Work out the spacer that sets a holding brake's 0.25 mm air gap. It lies between a bearing's outer ring, 52 mm across, and the brake's nose, a flat ring face 45 mm inside and 51.5 mm outside.

Bearing and brake are already on the shaft when the gap is gauged, with parts at both ends that can't come off again. The space to fill then measures between 0.6 and 0.92 mm, usually 0.76. Afterwards the assembly slides into a 52 mm bore that surrounds the spacer.

Up to 600 N of axial thrust passes through, plus the clamping of four M3 screws. One full spacer per motor, 1,500 motors a year.

A closed ring can't reach its place once both neighbours are on the shaft. So the spacer is two half rings that slide in from the sides. Each stops 0.05 mm short of the middle, so the halves never butt and ride up.

The outside is 51.8 mm. In the 52 mm bore that leaves 0.1 mm all round, and the bore itself keeps the halves from coming out. The inside is 45 mm, matching the brake's nose, so the clamping goes straight through the overlap. Its area is π/4 × (51.5² − 45²) = 490 mm², and 600 N alone gives little more than 1 MPa. The screws press far harder: an M3 of class 8.8, fully tightened, pulls with about 2.2 kN, so four give 8.8 kN. With the thrust that makes 9.4 kN, or about 19 MPa. Plain DC01 yields at no less than 140 MPa and is enough.

Thickness is the only size that changes: 0.76 mm is the usual one, with packs from 0.6 to 0.92 mm in steps of 0.08. Laser cutting makes the same outline in any sheet without a tool, which suits 3,000 halves a year spread over several thicknesses.

The part in CadQuery (millimetres):

```python
"""Brake shim."""

import cadquery as cq

SHIM_OD, SHIM_ID, SHIM_T, SHIM_SPLIT = 51.8, 45, 0.76, 0.1  # two halves, slid in from the side and then shut in by the bearing's bore; packs of 0.6 to 0.92, in steps of 0.08, set the gap

ring = cq.Workplane("XY").circle(SHIM_OD / 2).circle(SHIM_ID / 2).extrude(SHIM_T)
half = (
    cq.Workplane("XY")
    .center(0, SHIM_SPLIT / 2 + SHIM_OD / 2)
    .rect(2 * SHIM_OD, SHIM_OD)
    .extrude(SHIM_T)
)

result = ring.intersect(half)
```
